Where the cables of a welding robot come up through its turret, they need a cover that also holds one of them. Use the centre of the cable opening on the turret's milled deck as datum; x runs rearward, y across.

The opening has a rubber grommet, 44 mm in x by 88 in y, standing 3 mm above the deck. Four tapped M5 holes lie at x ±38 and y ±34. The deck is flat for 47 mm forward and 54 to each side; rearward it ends at the turret's round rim, 54 mm away on the centre line and 48 at y ±48.

Two pairs of motor leads leave sideways, below the gland. An earth lead ends on one of the four screws, and the rest continue upward in a 22 mm sheath, through an M32 gland centred over the opening. The gland's nut is 41 mm across flats. The cable loom arrives finished, with the gland already on it and plugs at its ends. Inside, the leads need about 45 mm of height to fan out.

Expect weld spatter and the pull of a swinging cable loop. We build 300 robots a year.

The loom cannot be threaded through a hole, so the cover must go on round it. I use a simple hat section, bent from 2 mm DC01 sheet and open at both ends.

The inside is 52 mm wide, which clears the gland nut's 47.3 mm corners, and 50 mm high for the leads to fan out. At 96 mm long it covers the grommet's 88. The open ends let the motor leads out under the roof.

In the roof a slot 32.5 mm wide runs from the centre to one end. The gland slides in sideways with the sheath in place, and its nut then clamps the roof. Two feet, each 20 mm wide outside the bends' inner line, take the four M5 screws. Sheet is enough here: it resists the pull of the cable through two upright walls, and sheds spatter where it is closed. Cutting and four bends need no special tool.

Beyond the gland, though, the slot alone would stay open, 32.5 mm wide and about 27 long, and spatter would fall through it onto the leads and the grommet. So a loose closing plate of 1 mm DC01 covers it, 48 mm wide, like the flat of the roof between its bends, and 68 long, with a round-floored notch 32.5 wide and 36 deep in one end. The plate is pushed in from the slot's open end, notch first, round the gland's thread, and the gland clamps it on the roof. Roof, plate and the 4 mm nut take 7 mm of the gland's 8 mm thread. The plate's edges are deburred, as a motor lead bends up close to its outer end. It is a piece of its own, to be ordered with each hood: the program builds it in its place on the roof as `closing_plate`, and the hood as `result`.

The model, in FreeCAD:

```python
"""Harness hood and its closing plate."""

import FreeCAD as App
import Part
from FreeCAD import Vector

CLEAR = {3: 3.4, 4: 4.5, 5: 5.5, 6: 6.6, 8: 9, 10: 11, 12: 13.5, 16: 18, 25: 25.5, 32: 32.5}


def corners(width, height, x=0, y=0):
    return [(x + i * width / 2, y + j * height / 2) for i, j in ((-1, -1), (1, -1), (1, 1), (-1, 1))]


HOOD_W, HOOD_H, HOOD_L, HOOD_FOOT, HOOD_T = 52, 50, 96, 20, 2
HOOD_HOLES = corners(HOOD_W + 24, 68)
HOOD_SCREW = 5
HOOD_GLAND = 32  # conduit gland M32 x 1.5


def bent_strip(path, moved, length, thickness, radius):
    """A bent sheet along y: one face runs through the path's corners, the other through the moved ones."""
    points = [Vector(x, -length / 2, z) for x, z in path + moved[::-1]]
    strip = Part.Face(Part.makePolygon(points + points[:1])).extrude(Vector(0, length, 0))
    # the feet bend round the moved corners, the roof round the path's
    inner = [moved[1], path[2], path[3], moved[4]]
    outer = [path[1], moved[2], moved[3], path[4]]
    for bends, r in ((inner, radius), (outer, radius + thickness)):
        places = [Vector(x, 0, z) for x, z in bends]
        edges = [e for e in strip.Edges if any(e.CenterOfMass.distanceToPoint(p) < 0.001 for p in places)]
        strip = strip.makeFillet(r, edges)
    return strip


def gland_slot():
    """Open to one end of the hood, so that the gland stays on the harness."""
    r = CLEAR[HOOD_GLAND] / 2
    a, b = Vector(r, 0, HOOD_H), Vector(-r, 0, HOOD_H)
    end = Part.Arc(a, Vector(0, r, HOOD_H), b).toShape()
    sides = Part.makePolygon([b, Vector(-r, -HOOD_L, HOOD_H), Vector(r, -HOOD_L, HOOD_H), a])
    return Part.Face(Part.Wire([end] + sides.Edges)).extrude(Vector(0, 0, HOOD_T))


x_in, x_out, x_foot = HOOD_W / 2, HOOD_W / 2 + HOOD_T, HOOD_W / 2 + HOOD_FOOT
HOOD_PATH = [(-x_foot, 0), (-x_in, 0), (-x_in, HOOD_H), (x_in, HOOD_H), (x_in, 0), (x_foot, 0)]
HOOD_OUTSIDE = [
    (-x_foot, HOOD_T), (-x_out, HOOD_T), (-x_out, HOOD_H + HOOD_T),
    (x_out, HOOD_H + HOOD_T), (x_out, HOOD_T), (x_foot, HOOD_T),
]

part = bent_strip(HOOD_PATH, HOOD_OUTSIDE, HOOD_L, HOOD_T, HOOD_T)
for x, y in HOOD_HOLES:
    part = part.cut(Part.makeCylinder(CLEAR[HOOD_SCREW] / 2, HOOD_T + 1, Vector(x, y, -0.5)))
part = part.cut(gland_slot())

result = part.removeSplitter()  # the hood alone, as the plate goes on after the loom
Part.show(result)
```
